- A wheel on a servo's shaft that opens and shuts a small claw.
- It drives a 13-tooth wheel of module 2.5, 20°, whose axis is 29.05 mm away. That wheel's tips are at 18.3 mm and its roots at 13.5 mm. The ratio wanted is 1.3 to 1.
- The servo's horn has a 6.9 mm hub, which passes through this piece, and one arm with a 2 mm screw at 11.5 mm from the axis.
- Seen from below and measured from the horn's arm, the mesh lies at 103° when the claw is shut. It moves to 198° when open, and to 98° when squeezing.
- Stall torque 0.18 N m.
- A forearm passes close above on one side, so nothing may reach beyond 18 mm from the axis.
- 2,000 a year.

A ratio of 1.3 against 13 teeth means 10 teeth. The horn's screw is the difficulty: at 11.5 mm it falls inside a tooth, where a 2.3 mm hole would leave under 1 mm on each side. So that tooth is drawn out into an arm, 5.5 mm wide and 17 mm long, with 1.6 mm beside the hole and 1 mm left to the limit.

The mesh only travels from 98° to 198°. Seven teeth, from 36° to 252°, cover that with teeth to spare, and the two between the last one and the arm are left off.

Tips are at 14.8 mm and roots at 10 mm, 0.75 mm clear of the other wheel. At stall a tooth takes 12 N at its tip. Its root, 3.4 × 3 mm, then sees about 10 MPa, which 3 mm acrylic carries. Laser cutting gives the involute flanks directly.

The hub hole is 7.2 mm.

CAD program (FreeCAD, mm):

```python
"""Claw pinion. Drawn as seen from below. One tooth is drawn out to an arm for the horn's screw; two behind it are left off."""

import math
import FreeCAD as App
import Part
from FreeCAD import Vector

SHEET = 3
HUB_D = 6.9
HORN_SCREW_R = 11.5
HORN_CLEAR_D = 2.3
HUB_HOLE_D = HUB_D + 0.3
HORN_ARMS = [(0, 90, 180, 270), (0, 180), (0, 180), (0,)]
MODULE, PRESSURE_ANGLE = 2.5, 20
PINION_TEETH, PINION_TIP_R, PINION_ROOT_R = 10, 14.8, 10  # count of teeth
PINION_ARM_L = 17
PINION_ARM_W = 5.5
PINION_CUT_TEETH = 7


def polar(r, angle):
    return Vector(r * math.cos(math.radians(angle)), r * math.sin(math.radians(angle)), 0)


def holes(d, *points):
    return [Part.makeCylinder(d / 2, SHEET, p) for p in points]


def bar(start, end, width):
    r = width / 2
    wire = Part.Wire([
        Part.makeLine(Vector(start, -r, 0), Vector(end, -r, 0)),
        Part.Arc(Vector(end, -r, 0), Vector(end + r, 0, 0), Vector(end, r, 0)).toShape(),
        Part.makeLine(Vector(end, r, 0), Vector(start, r, 0)),
        Part.Arc(Vector(start, r, 0), Vector(start - r, 0, 0), Vector(start, -r, 0)).toShape(),
    ])
    return Part.Face(wire).extrude(Vector(0, 0, SHEET))


def horn_seat(*angles):
    return holes(HUB_HOLE_D, Vector(0, 0, 0)) + holes(HORN_CLEAR_D, *[polar(HORN_SCREW_R, a) for a in angles])


def tooth(teeth, tip_r, root_r):
    """One involute tooth along +x, with radial flanks under the base circle."""
    base_r = MODULE * teeth / 2 * math.cos(math.radians(PRESSURE_ANGLE))

    def roll(angle):
        return math.degrees(math.tan(angle) - angle)

    def flank(r, side):
        return polar(r, side * (90 / teeth + roll(math.radians(PRESSURE_ANGLE)) - roll(math.acos(min(base_r / r, 1)))))

    radii = [root_r - 1, base_r, (base_r + tip_r) / 2, tip_r]
    right = [flank(r, -1) for r in radii]
    left = [flank(r, 1) for r in radii]
    wire = Part.Wire([
        Part.makeLine(right[0], right[1]),
        Part.Arc(right[1], right[2], right[3]).toShape(),
        Part.Arc(right[3], Vector(tip_r, 0, 0), left[3]).toShape(),
        Part.Arc(left[3], left[2], left[1]).toShape(),
        Part.makeLine(left[1], left[0]),
        Part.makeLine(left[0], right[0]),
    ])
    return Part.Face(wire).extrude(Vector(0, 0, SHEET))


def gear(teeth, tip_r, root_r, first, count):
    """A root disc with count teeth, from the angle first on."""
    one = tooth(teeth, tip_r, root_r)
    disc = Part.makeCylinder(root_r, SHEET)
    return disc.multiFuse([
        one.rotated(Vector(0, 0, 0), Vector(0, 0, 1), first + k * 360 / teeth) for k in range(count)
    ])


plate = gear(PINION_TEETH, PINION_TIP_R, PINION_ROOT_R, 360 / PINION_TEETH, PINION_CUT_TEETH)
plate = plate.fuse(bar(0, PINION_ARM_L - PINION_ARM_W / 2, PINION_ARM_W)).removeSplitter()
for hole in horn_seat(*HORN_ARMS[3]):
    plate = plate.cut(hole)

result = plate
Part.show(result)
```
